We need the piece that connects a vacuum gauge's inlet tube to a DN 16 ISO-KF port. Take the sealing plane as z = 0, with z rising toward the gauge.

- **Port side, ISO 2861:** outside diameter 30 mm; recess for the centring ring 17.2 mm across and 2.5 mm deep; the clamp pulls on a 15° taper that starts at z = 3 mm.
- **Tube:** 316L, 12.7 mm outside, 8.5 mm bore. Its end face is at z = 6.5 mm, and a pilot 9.95 mm across reaches 0.5 mm further down. The joint must be helium-tight and leave the bore open.

The worst load is 150 N sideways on the gauge at z = 113 mm. The flange is baked at 110 °C and sees dry process gas. We build 4,000 a year.

The joint to a 316L tube has to be helium-tight, so I use 316L as well and butt-weld the two. The flange is turned from bar, with recess and sealing face cut in one chucking so that they run true to each other.

The 15° taper meets the 12.7 mm hub at z = 5.3 mm, with a 0.8 mm fillet in the corner. The hub has the tube's diameter and bore, so the weld joins equal walls. A socket 10 mm across and 0.6 mm deep centres the pilot with 0.05 mm of play and lets the end faces meet first.

That socket is the weakest section. The load gives 150 × 107 = 16.1 N m there, and a ring of 12.7 by 10 mm has a section modulus of 124 mm³, so it sees 130 MPa. Annealed 316L yields at about 170 MPa. The edges at the sealing plane are broken by 0.3 mm.

The part in OpenSCAD (millimetres):

```openscad
// Flange.

$fn = 96;

EDGE = 0.3;  // broken edges of turned pieces
KF_D = 30;
KF_RIM = 3;
KF_TAPER = 15;
KF_RECESS_D = 17.2;
KF_RECESS = 2.5;
FLANGE_H = 6.5;
FLANGE_FILLET = 0.8;
TUBE_D = 12.7;
TUBE_BORE = 8.5;
PILOT_D = 10;
PILOT_SOCKET = 0.6;
KF_ROOT = KF_RIM + (KF_D - TUBE_D) / 2 * tan(KF_TAPER);

eps = 0.01;
FILLET_STEPS = 16;

// Fillet between the taper and the tube, from the taper up
fillet_x = TUBE_D / 2 + FLANGE_FILLET;
fillet_z = KF_ROOT + FLANGE_FILLET * tan(45 - KF_TAPER / 2);
root_fillet = [
    for (i = [0 : FILLET_STEPS])
        let (a = 270 - KF_TAPER - i * (90 - KF_TAPER) / FILLET_STEPS)
        [fillet_x + FLANGE_FILLET * cos(a), fillet_z + FLANGE_FILLET * sin(a)]
];

module section() {
    polygon(concat(
        [
            [KF_RECESS_D / 2, EDGE],
            [KF_RECESS_D / 2 + EDGE, 0],
            [KF_D / 2 - EDGE, 0],
            [KF_D / 2, EDGE],
            [KF_D / 2, KF_RIM]
        ],
        root_fillet,
        [
            [TUBE_D / 2, FLANGE_H],
            [TUBE_BORE / 2, FLANGE_H],
            [TUBE_BORE / 2, KF_RECESS],
            [KF_RECESS_D / 2, KF_RECESS]
        ]
    ));
}

module flange() {
    difference() {
        rotate_extrude() section();
        translate([0, 0, FLANGE_H - PILOT_SOCKET])
            cylinder(d = PILOT_D, h = PILOT_SOCKET + eps);
    }
}

flange();
```
